The arm that a micro servo swings is seen by every customer, so it has to be white and tidy. Zero is the flat end of the output shaft.

The shaft has a 24-tooth spline, 4.5 mm over the tips and 4.0 mm at the roots, running down to the turret's top at −3.0 mm. Its tips taper over the top 0.35 mm, to 4.1 mm across at the end. An M2 × 4 screw with a 4.0 mm head, 1.6 mm high, enters the shaft's end. A fixed cap, 2.1 mm across, stands 5.42 mm from the axis and rises to −2.3 mm; the arm turns past it endlessly. There are 4.9 mm free above zero.

Linkages hook in with 0.9 mm wire, the outermost at least 10 mm from the axis. Stall torque is 0.18 N m, in the plane of turning. Dry rooms; 100,000 a year.

White PA6 is tough and moulds fine serrations cleanly, so the arm is injection moulded in one piece. The socket is 1.8 mm deep and 0.04 mm larger than the spline. Between the lead-ins about 1 mm of it bears fully, which puts roughly 14 MPa on the flanks at stall.

A 0.7 mm floor rests on the shaft's end, and the screw clamps it there. The head disappears in a 4.2 mm recess, flush with the top of the 6.2 mm hub.

The arm leaves at the hub's upper edge, so it passes well over the cap. It is 1.4 mm thick and tapers from 5.2 to 3.6 mm in width. Four 1.0 mm holes give a choice of stroke, the outer one at 11.4 mm. The stall force there is 0.18 / 0.0114 = 16 N. At the hub's edge it bends the arm to about 25 MPa, which nylon bears.

The model, in CadQuery:

```python
"""Horn. Heights count from its underside, 1.8 mm below the shaft's end; OUTPUT_Z and HORN_Z count from the sole of the servo, SPLINE_TOP from OUTPUT_Z."""

from math import acos, cos, pi, sin
import cadquery as cq

DRAFT = 0.5
EDGE = 0.1  # sizes the socket's lead-in
OUTPUT_Z = 22.65
SPLINE_D, SPLINE_ROOT_D, SPLINE_TOP = 4.5, 4.0, 8.65
SPLINE_TEETH = 24  # the 24-tooth micro servo spline
SPLINE_PLAY = 0.04
HORN_Z, HORN_HEIGHT, HUB_D = 29.5, 4.1, 6.2
HORN_REACH, ARM_THICK, ARM_ROOT_WIDTH, ARM_TIP_R = 13.2, 1.4, 5.2, 1.8  # the reach counts from the axis
HORN_SOCKET = OUTPUT_Z + SPLINE_TOP - HORN_Z
HORN_FLOOR, HORN_RECESS_D, HORN_HOLE_D, HORN_EDGE_R, HUB_EDGE_R = 0.7, 4.2, 2.2, 0.3, 0.15
ARM_HOLE_D, ARM_HOLE_PITCH, ARM_HOLES = 1.0, 2.0, 4


def level(z):
    return cq.Workplane("XY", origin=(0, 0, z))


def under(z):
    """A plane that looks down, for features that hang."""
    return cq.Workplane(cq.Plane(origin=(0, 0, z), xDir=(1, 0, 0), normal=(0, 0, -1)))


def spline_outline(z, play=0.0):
    """Serrations with a land of a fifth of the pitch at tip and root."""
    tip, root, pitch = (SPLINE_D + play) / 2, (SPLINE_ROOT_D + play) / 2, 2 * pi / SPLINE_TEETH
    corners = [(r, (k + share) * pitch) for k in range(SPLINE_TEETH) for r, share in ((root, -0.4), (tip, -0.1), (tip, 0.1), (root, 0.4))]
    return level(z).polyline([(r * cos(a), r * sin(a)) for r, a in corners]).close()


tip_x, arm_z = HORN_REACH - ARM_TIP_R, HORN_HEIGHT - ARM_THICK

# Tapered arm and hub
lean = acos((ARM_ROOT_WIDTH / 2 - ARM_TIP_R) / tip_x)
tip = [(tip_x + ARM_TIP_R * cos(lean), side * ARM_TIP_R * sin(lean)) for side in (1, -1)]
root = [(ARM_ROOT_WIDTH / 2 * cos(lean), side * ARM_ROOT_WIDTH / 2 * sin(lean)) for side in (1, -1)]
horn = (
    level(arm_z)
    .moveTo(*tip[0])
    .lineTo(*root[0])
    .lineTo(*root[1])
    .lineTo(*tip[1])
    .threePointArc((HORN_REACH, 0), tip[0])
    .close()
    .extrude(ARM_THICK)
    .union(level(arm_z).circle(HUB_D / 2).extrude(ARM_THICK))
    .faces(">Z").edges().fillet(HORN_EDGE_R)
    .union(under(arm_z).circle(HUB_D / 2).extrude(arm_z, taper=DRAFT))
    .faces("<Z").edges().fillet(HUB_EDGE_R)
)

# Splined socket with a lead-in, and the recess that hides the screw's head
lead_in = cq.Solid.makeCone(SPLINE_D / 2 + EDGE, SPLINE_ROOT_D / 2 - EDGE, 4 * EDGE)
horn = (
    horn.cut(spline_outline(0, SPLINE_PLAY).extrude(HORN_SOCKET))
    .cut(cq.Workplane(obj=lead_in))
    .faces(">Z").workplane(origin=(0, 0, HORN_HEIGHT))
    .cboreHole(HORN_HOLE_D, HORN_RECESS_D, HORN_HEIGHT - HORN_SOCKET - HORN_FLOOR)
    .pushPoints([(tip_x - k * ARM_HOLE_PITCH, 0) for k in range(ARM_HOLES)])
    .hole(ARM_HOLE_D)
)

result = horn
```
